Inside an underwater vehicle's dry hull, this part carries the power board and four motor drivers between two upright discs. The discs are 183 mm across and 158 mm apart, and offer M4 screws 78 mm to each side, level with the hull's axis. The power board, 130 × 150 mm, lies centred on top, with screws at (±60, ±70) and (−4, 0), along and across the hull. The drivers, 88 × 38 mm, hang below with centres at 14 along and ±21 and ±62 across; each has two screws, at (−39, −14) and (39, 14) from its centre. All boards sit on pressed-in M3 standoffs that need 4.2 mm holes. Thick supply leads must pass from above to below at both ends. One for each vehicle makes 20 a year.

One sheet serves both faces: the power board above and the drivers below, with 13 holes of 4.2 mm for the standoffs. I use 5052, 2.28 mm thick, because it bends without cracking at an inside radius of 2.5 mm.

The plate is 136 × 172 mm. It lies 17 mm below the axis, where the discs are still 179 mm wide, so its edges stay within their outline.

Four tabs, 16 mm wide, are bent up at the corners, and their outer faces are 158 mm apart to meet the discs. Between the tabs, an opening 140 mm wide and 11 mm long stays free at each end for the supply leads.

Each tab has a 5.4 mm hole for a clinch nut, 17 mm above the plate, so the M4 screws go in from the far side of the disc and nobody has to hold a nut. The holes are far enough from the bend to stay round.

The part in FreeCAD (millimetres):

```python
"""Stern deck."""

import math

import FreeCAD as App
import Part
from FreeCAD import Vector

ROD_L = 158
DECK_L, DECK_W, DECK_T, DECK_Z, DECK_BEND_R, TAB_W, TAB_H, TAB_SCREW_Y = 136, 172, 2.28, -17, 2.5, 16, 25, 78
DRIVER_X = 14
DRIVER_YS = (-62, -21, 21, 62)
DRIVER_HOLES = [(-39, 14), (39, -14)]
POWER_HOLES = [(60, 70), (-60, 70), (-60, -70), (60, -70), (-4, 0)]

TAB_SCREWS = [(-TAB_SCREW_Y, 0), (TAB_SCREW_Y, 0)]
DRIVER_POSTS = [(DRIVER_X + u, y - v) for y in DRIVER_YS for u, v in DRIVER_HOLES]  # the drivers hang face down
STANDOFF_D, CLINCH_D = 4.2, 5.4


def bent_tab(side, y):
    """A tab at the end of the plate on the given side, from y to y + TAB_W."""
    end, inside = ROD_L / 2, DECK_BEND_R
    outside = inside + DECK_T
    bend_x = end - outside
    c = math.sqrt(0.5)

    def point(x, z):
        return Vector(side * x, y, z)

    p1 = point(DECK_L / 2, -DECK_T)
    p2 = point(bend_x, -DECK_T)
    p3 = point(end, inside)
    p4 = point(end, TAB_H)
    p5 = point(end - DECK_T, TAB_H)
    p6 = point(end - DECK_T, inside)
    p7 = point(bend_x, 0)
    p8 = point(DECK_L / 2, 0)
    profile = Part.Wire([
        Part.LineSegment(p1, p2).toShape(),
        Part.Arc(p2, point(bend_x + outside * c, inside - outside * c), p3).toShape(),
        Part.LineSegment(p3, p4).toShape(),
        Part.LineSegment(p4, p5).toShape(),
        Part.LineSegment(p5, p6).toShape(),
        Part.Arc(p6, point(bend_x + inside * c, inside - inside * c), p7).toShape(),
        Part.LineSegment(p7, p8).toShape(),
        Part.LineSegment(p8, p1).toShape(),
    ])
    return Part.Face(profile).extrude(Vector(0, TAB_W, 0))


def deck(posts):
    """A plate with its top at z = 0, and a tab bent up at each corner."""
    plate = Part.makeBox(DECK_L, DECK_W, DECK_T, Vector(-DECK_L / 2, -DECK_W / 2, -DECK_T))
    tabs = [bent_tab(side, y) for side in (-1, 1) for y in (-DECK_W / 2, DECK_W / 2 - TAB_W)]
    plate = plate.multiFuse(tabs).removeSplitter()
    holes = [Part.makeCylinder(CLINCH_D / 2, ROD_L + 2, Vector(-ROD_L / 2 - 1, y, -DECK_Z), Vector(1, 0, 0))
             for y, _ in TAB_SCREWS]
    holes += [Part.makeCylinder(STANDOFF_D / 2, DECK_T + 2, Vector(x, y, -DECK_T - 1))
              for x, y in [*DRIVER_POSTS, *posts]]
    return plate.cut(holes)


result = deck(POWER_HOLES)
Part.show(result)
```
